- In a prosthetic wrist, a crossed roller bearing 20 x 36 x 8 mm sits in a drum. This part holds its outer ring against the drum's shoulder.
- The outer ring is split across its axis into two halves, which must stay pressed together evenly. Its end face runs from 28.2 to 35.2 mm across.
- The drum has an M37 x 0.5 thread from the bearing's face to 2.6 mm behind it. Its bore is wider after that.
- Inside, the bearing's inner ring (27.2 mm across) and a nut (25 mm across) turn and must not be touched.
- Tilting load on the bearing: 18 N m.
- It is fitted from behind with a flat spanner.
- One in each hand, 40 a year.

A threaded ring presses evenly all round, which a split bearing ring needs; separate screws would press it in spots. I turn it from 6061-T6. The thread and the face that bears are cut in one holding, so that they stand square.

It is 2.2 mm long and stays within the drum's thread, with about four turns. The 18 N m act round a mean diameter of about 33 mm. Their load is greatest at one point of the ring, with 4 x 18,000 / (π x 33²), or 21 N on each millimetre of its round. Four turns that bear 0.27 mm deep take this with about 20 MPa, far below the 240 MPa that 6061-T6 stands before it yields.

The bore is 30.5 mm. The ring thus bears only on the outer ring's face and clears the inner ring by 1.6 mm all round. One slot, 3 mm wide and 0.6 mm deep, crosses the back for the spanner. Nothing in its shape locks the ring, so its thread gets medium thread locker, kept clear of the bearing. The edges are broken by 0.2 mm.

The part in OpenSCAD (millimetres):

```openscad
// Bearing clamp. Z = 0 is its slotted back; the face at Z = 2.2 presses on the bearing.

$fn = 192;

DRUM_SHOULDER = 30.5;
CLAMP_RING_D = 37;
CLAMP_RING_L = 2.2;
RING_EDGE = 0.2;
SPANNER_SLOT = [3, 0.6];

// The half section of a ring, with its corners broken by edge.
module half_section(d, bore, length, edge) {
    polygon([
        [bore / 2 + edge, 0],
        [d / 2 - edge, 0],
        [d / 2, edge],
        [d / 2, length - edge],
        [d / 2 - edge, length],
        [bore / 2 + edge, length],
        [bore / 2, length - edge],
        [bore / 2, edge]
    ]);
}

d = CLAMP_RING_D;
bore = DRUM_SHOULDER;
length = CLAMP_RING_L;

difference() {
    rotate_extrude()
        half_section(d, bore, length, RING_EDGE);
    cube([2 * d, SPANNER_SLOT[0], 2 * SPANNER_SLOT[1]], center = true);
}
```
